If a robot's elbow overruns, this part must strike a rubber-like damper on the neighbouring link and stop the joint, in either direction. It stands on a cast aluminium housing, on a machined face 33 mm across, which has a 20 H7 bore 6.5 mm deep, chamfered 0.5 mm at its mouth, and an M12 thread, 19.5 mm long, below that. The dampers sweep past between 11 and 35 mm above the face. At the drive's full torque the blow is 11.6 kN sideways, centred 19 mm above the face. It sits outside in dust and oil mist, and must be replaceable. Plan for 1,500 a year.

The blow is a bending load on a short post. I make the post 24 mm across and 27 mm high, so it meets 16 mm of the damper's height. A 12.5 mm bore lets one M12 × 50 screw hold it, with 16.5 mm of thread in the aluminium, and makes it easy to change.

At the post's root the moment is 11.6 × 15 = 174 Nm. The hollow section's modulus is about 1,260 mm³, which gives 140 MPa, comfortable for C45.

The soft housing needs more care. A flange 32 mm across and 4 mm thick spreads the tilt over the machined face. A spigot 19.97 mm across and 6 mm long takes the side load off the screw; the chamfers at its tip and at the bore's mouth leave 5 mm of it in contact, and even alone it presses with only 11,600 / (20 × 5) = 116 MPa. The pin is turned from bar and blackened against rust.

The part in build123d (millimetres):

```python
"""Elbow stop pin."""

import math
from collections import namedtuple
from build123d import *

PITCH = {3: 0.5, 4: 0.7, 5: 0.8, 6: 1, 8: 1.25, 10: 1.5, 12: 1.75, 16: 2}


def moved(plane, u=0, v=0, w=0):
    return Plane(plane.from_local_coords((u, v, w)), plane.x_dir, plane.z_dir)


def polar(radius, degrees):
    return radius * math.cos(math.radians(degrees)), radius * math.sin(math.radians(degrees))


def oblong(u0, u1, v0, v1, radius):
    return [(u0, v0, radius), (u1, v0, radius), (u1, v1, radius), (u0, v1, radius)]


def outline(corners, plane=Plane.XY):
    """A face through corners (u, v) or (u, v, radius)."""
    points, marks = [Vector(*c[:2]) for c in corners], []
    for k, (corner, p) in enumerate(zip(corners, points)):
        a, b = (points[k - 1] - p).normalized(), (points[(k + 1) % len(points)] - p).normalized()
        radius, half = (*corner, 0)[2], math.radians(a.get_angle(b)) / 2
        leg = radius / math.tan(half)
        marks.append((p + a * leg, p + (a + b).normalized() * (radius / math.sin(half) - radius), p + b * leg) if radius else (p,))
    edges = []
    for mark, following in zip(marks, marks[1:] + marks[:1]):
        edges += [Edge.make_three_point_arc(*mark)] if len(mark) == 3 else []
        edges += [Edge.make_line(mark[-1], following[0])] if (mark[-1] - following[0]).length > 1e-6 else []
    return plane * Face(Wire(edges))


def round_body(profile, plane=Plane.XY):
    """Corners (r, z) or (r, z, radius), revolved about the plane's normal."""
    return plane * Solid.revolve(outline(profile, Plane.XZ), 360, Axis.Z)


def prism(corners, z0, z1, plane=Plane.XY):
    return Solid.extrude(outline(corners, plane.offset(z0)), plane.z_dir * (z1 - z0))


Bore = namedtuple("Bore", "name at d depth rise cored lead", defaults=(0, 0, 0))  # cored: what is open already; lead: chamfer at the mouth
Holes = namedtuple("Holes", "name at spots d depth kind rise", defaults=("drilled", 0))  # drilled, pointed, flat, sunk, reamed, tapped, tapped through or fine


def pitch_of(holes):
    return {"tapped": PITCH.get(holes.d), "tapped through": PITCH.get(holes.d), "fine": 1.5}.get(holes.kind)


def drill_size(holes):
    """Diameter and depth of the drill's full width."""
    if pitch := pitch_of(holes):
        return round(holes.d - pitch, 2), holes.depth + 3 * pitch
    return (holes.d - 0.2, holes.depth + 1) if holes.kind == "reamed" else (holes.d, holes.depth)


def cut_by(feature):
    """The solids that a feature removes."""
    f = feature
    if isinstance(f, Holes) and f.kind == "sunk":
        return [round_body([(0, 0), (f.d / 2, 0), (0, -f.d / 2)], moved(f.at, *spot)) for spot in f.spots]
    if isinstance(f, Holes):
        d, depth = drill_size(f)
        tip = 0 if f.kind == "flat" else d / 2 * math.tan(math.radians(31 if f.kind == "pointed" else 20))
        pilot = [(d / 2, -f.depth), (d / 2, -depth)] if depth > f.depth else []
        return [round_body([(0, f.rise), (f.d / 2, f.rise), (f.d / 2, -f.depth), *pilot, (0, -depth - tip)], moved(f.at, *spot)) for spot in f.spots]
    if isinstance(f, Bore):
        r = f.d / 2
        mouth = [(r, -f.lead), (r + f.lead, 0), *[(r + f.lead, f.rise)] * (f.rise > 0)] if f.lead else [(r, f.rise)]
        return [round_body([(0, -f.depth), (r, -f.depth), *mouth, (0, f.rise)], f.at)]
    return [prism(f.corners, -getattr(f, "depth", 0), f.rise, f.at)]


def machine(features):
    if features:
        add([solid for feature in features for solid in cut_by(feature)], mode=Mode.SUBTRACT)


def steps(z, *lengths, inside=False, edge=0.5):
    """A turned outline (r, z) from z on, through (diameter, to z) steps and (diameter, to diameter, to z) cones. Each end is chamfered."""
    points = []
    for *d, to in lengths:
        points, z = points + [p for p in ((d[0] / 2, z), (d[-1] / 2, to)) if p not in points], to
    (r0, z0), (r1, z1), out = points[0], points[-1], edge if inside else -edge
    return [*([(r0 + out, z0), (r0, z0 + edge)] if r0 and edge else [points[0]]), *points[1:-1], *([(r1, z1 - edge), (r1 + out, z1)] if r1 and edge else [points[-1]])]


Turned = namedtuple("Turned", "outside inside", defaults=((),))


def half_section(turned):
    """Half of a turned piece's section, in the XZ plane."""
    ends = [(0, turned.outside[0][1]), (0, turned.outside[-1][1])]
    return outline([*turned.outside, *(turned.inside or ends)[::-1]], Plane.XZ)


def tip_d(teeth):
    return teeth.module * (teeth.count + 2 + 2 * teeth.shift)


def base_r(teeth):
    return teeth.module * teeth.count / 2 * math.cos(math.radians(20))


def involute(angle):
    return math.tan(angle) - angle


def tooth_half(teeth, r):
    """Half the degrees that a tooth spans at a radius."""
    angle = math.radians(20)
    at_base = (math.pi / 2 + 2 * teeth.shift * math.tan(angle) - teeth.backlash / teeth.module) / teeth.count + involute(angle)
    return math.degrees(at_base - involute(math.acos(min(base_r(teeth) / r, 1))))


def tooth_gaps(teeth):
    """All that lies outside an involute spur gear of 20 degrees, as a face at z0. A tooth stands on +x."""
    z, tip, half = teeth.count, tip_d(teeth) / 2 + 0.05, lambda r: tooth_half(teeth, r)
    root = tip - 0.05 - 2.25 * teeth.module
    low, edges = max(base_r(teeth), root), []
    arcs = [(0, 0.1, 0.3), (0.3, 0.6, 1)] if z < 20 else [(0, 0.45, 1)]
    for k in range(z):
        mid = 360 * k / z
        for side in (-1, 1):
            edges += [Edge.make_three_point_arc(*(polar(r := low + share * (tip - low), mid + side * half(r)) for share in arc)) for arc in arcs]
            edges += [Edge.make_line(polar(root, mid + side * half(low)), polar(low, mid + side * half(low)))] if low > root else []
        edges.append(Edge.make_line(polar(tip, mid - half(tip)), polar(tip, mid + half(tip))))
        edges.append(Edge.make_line(polar(root, mid + half(low)), polar(root, mid + 360 / z - half(low))))
    return Plane.XY.offset(teeth.z0) * Face(Wire.make_circle(tip + 1), [Wire.combine(edges)[0]])


def hob(teeth):
    extrude(tooth_gaps(teeth), teeth.z1 - teeth.z0, dir=(0, 0, 1), mode=Mode.SUBTRACT)


Splineway = namedtuple("Splineway", "corners z0 z1")


def broach(way):
    corners = way.corners if isinstance(way, Splineway) else oblong(0, way.reach, -way.width / 2, way.width / 2, 0)
    add(prism(corners, way.z0, way.z1), mode=Mode.SUBTRACT)


ELBOW_STOP_SPIGOT, ELBOW_STOP_H = (20, 6), 27
ELBOW_STOP_PIN = Turned(steps(-ELBOW_STOP_SPIGOT[1], (ELBOW_STOP_SPIGOT[0] - 0.03, 0), (32, 4), (24, ELBOW_STOP_H)), steps(-ELBOW_STOP_SPIGOT[1], (12.5, ELBOW_STOP_H), inside=True))
turned = ELBOW_STOP_PIN
cuts = ()
teeth = None
broached = None

with BuildPart() as piece:
    revolve(half_section(turned), Axis.Z)
    machine(cuts)
    if broached:
        broach(broached)
    if teeth:
        hob(teeth)

result = piece.part
```
